We need the white cover round the foot of an indoor service robot, 100 a year. Heights are from the floor, angles from straight back.

- It stands on a flat plate at 78 mm, with M4 threads at radius 274, at 38, 90, 142, 218, 270 and 322 degrees. A band at radius 289 to 292 rises 2 mm above the plate.
- A bumper with a bore of radius 292.1 surrounds it up to 92 mm.
- A skirt's hem, radius 280 at 200 mm and ending at 188 mm, hangs inside its top and must be hidden without touching.
- A laser scanner looks out over the front half, between 144 and 155 mm. Its window, 1 mm polycarbonate from 112 to 165 mm high and 97 degrees to either side of straight ahead, is glued to the inside of the cover.
- At the back, centred 150 mm high, sits a 140 × 84 contact block with M4 screws at ±63, ±30. Its switch and socket (34 mm, at ±33, +20), receiver (16 mm, at 0, +20) and strip terminals (±30, -9 and -27) reach inward.
- Two 16 mm sensors sit at ±20 degrees, 150 mm high.

It carries no load but knocks.

A seamless ring almost 600 mm across, at 100 a year, suits rotational moulding in PA6: one simple mould and an even 4 mm wall. I mould it as a closed drum, radius 290.5, from 78 to 203 mm, with 10 mm rounded edges. The lower edge also clears the band: 2 mm above the plate the ring has drawn in to radius 286.5, which leaves 2.5 mm.

The process needs this room. Rotational moulding holds 581 mm to about 0.5%, or 1.5 mm on the radius, so the largest ring measures 292 and still clears the bumper by 0.1 mm and the band by 1 mm. With a nominal radius of 292 it would reach 293.5, push 1.4 mm into the bumper and sit on the band instead of the plate.

Two neighbours are made to fit a ring of radius 292. The contact block's designer is asked to hollow its back to radius 290.5 and to sink its four screws 1.5 mm deeper, so that its face stays in place and the screws still fill their inserts. That makes the block 5.5 mm thick at the receiver, which snaps in behind 4 mm, so the back also needs a counterbore there, 20 mm wide and 1.5 mm deep. The window's designer is asked to cut it 5 mm shorter, which keeps its 97 degrees to either side.

The scan slots are milled while the drum is still whole and stiff. The upper one, 144 to 155 mm, serves the scanner. A matching one lies at 122 to 133 mm, with an 11 mm rib between them. Both run about 93 degrees to either side of straight ahead, so the rib and the wall above it hang from the back half alone until the window is glued in. It ties them to the wall below, on 10 mm of land under the lower slot and over the upper one, and must be in place before the ring is fitted.

Then both ends are opened. The top mouth has radius 284, which leaves the hem 4 mm all round. The bottom keeps a flange in to radius 266 for the six screws. At the back, separate round ports let the block's units through and leave wall between them, and four 5.6 mm holes take heat-set M4 inserts.

The model, in FreeCAD:

```python
"""Base ring."""

import math
import FreeCAD as App
import Part
from FreeCAD import Vector

SIDES = (-1, 1)  # left, right
SHELL_WALL = 4
CLEAR = {2.2: 2.6, 3: 3.4, 4: 4.5, 5: 5.5, 6: 6.6, 8: 9}
INSERT_HOLE = 5.6
PLATE_Z = 70
PLATE_T = 8
PLATE_TOP = PLATE_Z + PLATE_T
RING_R, RING_TOP, RING_EDGE, RING_MOUTH, RING_FLANGE = 290.5, 203, 10, 284, 266  # the largest moulding has radius 292; the mouth leaves the moulded hem 4 a side
RING_SCREW_R, RING_SCREW_ANGLES, REAR_SONAR_ANGLE = 274, (38, 90, 142, 218, 270, 322), 20
SCAN_SLOTS, SCAN_SLOT_H, SCAN_HALF, SCAN_CUTTER, SCAN_PATH_R = (122, 144), 11, 89, 50, 304
CONTACT_X = 296
CONTACT_Z = 150
CONTACT_HOLES = (63, 30)
STRIP_ROWS = (-27, -9)
STRIP_HOLES = 30
MAIN_SWITCH_AT = (-33, 20)
RECEIVER_AT = (0, 20)
SOCKET_AT = (33, 20)
CUP_D = 34
SONAR_D = 16


def sin(angle):
    return math.sin(math.radians(angle))


def cos(angle):
    return math.cos(math.radians(angle))


def facing(origin):
    """A panel that looks back: x to the right as one faces it, y up, z out."""
    return App.Placement(Vector(*origin), App.Rotation(Vector(0, 1, 0), Vector(0, 0, 1), Vector(1, 0, 0), "ZXY"))


REAR_SONARS = [App.Placement(Vector(0, 0, 0), App.Rotation(Vector(0, 0, 1), side * REAR_SONAR_ANGLE)) * facing((RING_R, 0, CONTACT_Z)) for side in SIDES]
CONTACTS = facing((CONTACT_X, 0, CONTACT_Z))


def corners(x, y):
    """The corners of a rectangle of these half sizes."""
    return [(i * x, j * y) for i in SIDES for j in SIDES]


def polar(radius, angles):
    return [(radius * cos(a), radius * sin(a)) for a in angles]


def holes(points, d, depth, on):
    """Cutters for plain holes, or tapped ones at their major diameter; so deep to both sides of the plane."""
    axis = on.Rotation.multVec(Vector(0, 0, 1))
    return [Part.makeCylinder(d / 2, 2 * depth, on.multVec(Vector(x, y, -depth)), axis) for x, y in points]


def drum(radius, bottom, top, edge, wall=0):
    """A closed round moulding with rounded edges; with a wall, the room inside it."""
    body = Part.makeCylinder(radius - wall, top - bottom - 2 * wall, Vector(0, 0, bottom + wall))
    return body.makeFillet(edge - wall, [e for e in body.Edges if isinstance(e.Curve, Part.Circle)])


def scan_slot(z):
    """The cutter for a curved slot with round ends."""
    r = SCAN_CUTTER / 2
    start, middle, end = 180 - SCAN_HALF, 180, 180 + SCAN_HALF
    inner = [Vector(x, y, z) for x, y in polar(SCAN_PATH_R - r, (start, middle, end))]
    outer = [Vector(x, y, z) for x, y in polar(SCAN_PATH_R + r, (start, middle, end))]
    first, last = [Vector(x, y, z) for x, y in polar(SCAN_PATH_R, (start, end))]
    first_tip = first + Vector(r * sin(start), -r * cos(start), 0)
    last_tip = last + Vector(-r * sin(end), r * cos(end), 0)
    arcs = [
        Part.Arc(*outer),
        Part.Arc(outer[2], last_tip, inner[2]),
        Part.Arc(inner[2], inner[1], inner[0]),
        Part.Arc(inner[0], first_tip, outer[0]),
    ]
    return Part.Face(Part.Wire([a.toShape() for a in arcs])).extrude(Vector(0, 0, SCAN_SLOT_H))


RING_SCREWS = polar(RING_SCREW_R, RING_SCREW_ANGLES)


def ring_body(wall=0):
    return drum(RING_R, PLATE_TOP, RING_TOP, RING_EDGE, wall)


RING_PORTS = [(MAIN_SWITCH_AT, CUP_D + 2), (SOCKET_AT, CUP_D + 2), (RECEIVER_AT, SONAR_D + 4), *[((side * STRIP_HOLES, sum(STRIP_ROWS) / 2), 25) for side in SIDES]]  # behind the contact block

ring = ring_body().cut(ring_body(SHELL_WALL))
ring = ring.cut(Part.makeCylinder(RING_MOUTH, 4 * SHELL_WALL, Vector(0, 0, RING_TOP - 2 * SHELL_WALL)))
ring = ring.cut(Part.makeCylinder(RING_FLANGE, RING_TOP))

cutters = holes(RING_SCREWS, CLEAR[4], 2 * SHELL_WALL, App.Placement(Vector(0, 0, PLATE_TOP), App.Rotation()))
cutters += [scan_slot(z) for z in SCAN_SLOTS]  # the scanner looks out through the upper one
for spot, d in RING_PORTS:
    cutters += holes([spot], d, 30, CONTACTS)
cutters += holes(corners(*CONTACT_HOLES), INSERT_HOLE, 30, CONTACTS)
for sonar in REAR_SONARS:
    cutters += holes([(0, 0)], SONAR_D, 10, sonar)
for cutter in cutters:
    ring = ring.cut(cutter)

result = ring
Part.show(result)
```
